The connector box at the back of our robot needs its lid. Behind it sit the 400 V terminals and a circuit board, and coolant is about, so the joint must reach IP64.

The box's rim is 340 × 225 mm outside with 16 mm corner radii; on one short side the pad for the sockets stands 2 mm further out. M6 threads stand in the four corners, 12 mm in from both edges. On the rim lies a 3 mm foam seal, and at each screw a metal spacer, 10 mm across and 2 mm high, sets how far the foam is squeezed. The lid must be earthed to the box through those spacers. Service opens it now and then; 1,200 are needed a year.

A flat plate does this. The spacers fix the squeeze at the corners, so the lid's only task is not to bow away from the foam between them, where the screws are 316 mm apart on the long side.

I choose 3 mm mild steel: at the same thickness it is three times as stiff as aluminium. Whether it presses the foam well enough at mid-span is for the spray test to show.

The outline repeats the rim without that pad, 340 × 225 mm with 16 mm corners, so no edge of the lid stands out to catch water or sleeves. Four 6.6 mm holes take the screws. It is laser-cut, with no bends, then powder-coated, with the contact faces at the spacers masked so that the lid is earthed.

CAD program (CadQuery, mm):

```python
"""Box lid. The origin lies outside the plate: its left edge is at x = -190 and its lower edge at y = 15.
The outer face is z = 0; the face toward the foam and the spacers is z = 3."""

import cadquery as cq


def grid(us, vs):
    return [(u, v) for u in us for v in vs]


CLEAR = {3: 3.4, 4: 4.5, 5: 5.5, 6: 6.6, 8: 9, 10: 11, 12: 13.5, 16: 17.5, 20: 22}
BOX = (-190, 150, 15, 240)
BOX_CORNER = 16
LID_THICKNESS = 3
LID_SCREWS = grid((BOX[0] + 12, BOX[1] - 12), (BOX[2] + 12, BOX[3] - 12))

result = (
    cq.Workplane("XY")
    .center((BOX[0] + BOX[1]) / 2, (BOX[2] + BOX[3]) / 2)
    .rect(BOX[1] - BOX[0], BOX[3] - BOX[2])
    .extrude(LID_THICKNESS)
    .edges("|Z")
    .fillet(BOX_CORNER)
    .faces(">Z")
    .workplane(origin=(0, 0, 0))
    .pushPoints(LID_SCREWS)
    .hole(CLEAR[6])
)
```
